- Stops a strapped-on battery from sliding on top of a quadcopter, and keeps it off the screws.
- Datum: centre of the seat on the top plate, y forward.
- The seat is 37 mm wide from its middle to y = 16 mm, 42 mm wide from y = 19 to 43 mm, and narrows to 35 mm at y = 48 mm, front and rear alike.
- Four screw heads, 5.7 mm across and 1.65 mm high, stand at x = ±12.5, y = ±48 mm.
- The plate has recesses 1.5 mm deep: two long ones from y = -43 to 43, between 7.7 and 15 mm either side of centre, and two on the centreline, up to 5.4 mm wide, from 19 to 44 mm front and rear.
- The payload presses with up to 80 N.
- Sun, dust and dry weather.
- 12,000 a year.

Grip outdoors calls for a rubber that stands sun and ozone, so the pad is EPDM. It comes as self-adhesive sheet, and a steel-rule die cuts outline, slots and notches in one stroke.

The screw heads set the thickness. At 2 mm the rubber stands 0.35 mm above them, and 80 N over about 2,800 mm² is under 0.03 MPa, too little to squeeze that away. Notches of 3.4 mm radius clear each head by 0.55 mm.

The pad follows the seat's edge and ends at y = ±48 mm, on the line of the screws. It is cut away over the four recesses, so that nearly all of its adhesive lies on flat plate.

CAD program (CadQuery, mm):

```python
"""Battery pad."""

import cadquery as cq

BODY_HALF = 17.5
POST_X, POST_Y = 12.5, 48
TOP_WAIST = [(18.5, 16), (21, 19), (21, 43)]
WAIST_R = 2
POCKET_R = 0.8
SHORT_SLOT = [(0, 19), (2.7, 21), (2.7, 40), (0, 45)]
CRANKED_SLOT = [(12, 18), (15, 21), (15, 38.5), (10.7, 45), (10.7, 22), (7.7, 19)]
PAD_THICK = 2
PAD_NOTCH = 3.4


def left(corners):
    """The same corners on the left side, in running order."""
    return [(-x, y) for x, y in corners[::-1] if x]


def rear(corners):
    """The same corners behind the centre, in running order."""
    return [(x, -y) for x, y in corners[::-1]]


def whole(half):
    return half + left(half)


def prism(corners):
    return cq.Workplane("XY").polyline(corners).close().extrude(PAD_THICK)


def seat_slots():
    """The four cut-outs that the battery pad and the top plate share."""
    cranked = CRANKED_SLOT + rear(CRANKED_SLOT)
    return [
        prism(corners).edges("|Z").fillet(POCKET_R)
        for corners in (whole(SHORT_SLOT), rear(whole(SHORT_SLOT)), cranked, left(cranked))
    ]


quarter = TOP_WAIST + [(BODY_HALF, POST_Y)]
pad = (
    prism(whole(rear(quarter) + quarter))
    .edges("|Z")
    .edges(cq.selectors.BoxSelector((-30, -POST_Y + 1, -1), (30, POST_Y - 1, PAD_THICK + 1)))
    .fillet(WAIST_R)
)
for slot in seat_slots():
    pad = pad.cut(slot)

result = (
    pad.faces(">Z")
    .workplane(origin=(0, 0, PAD_THICK))
    .rarray(2 * POST_X, 2 * POST_Y, 2, 2)
    .hole(2 * PAD_NOTCH)
)
```
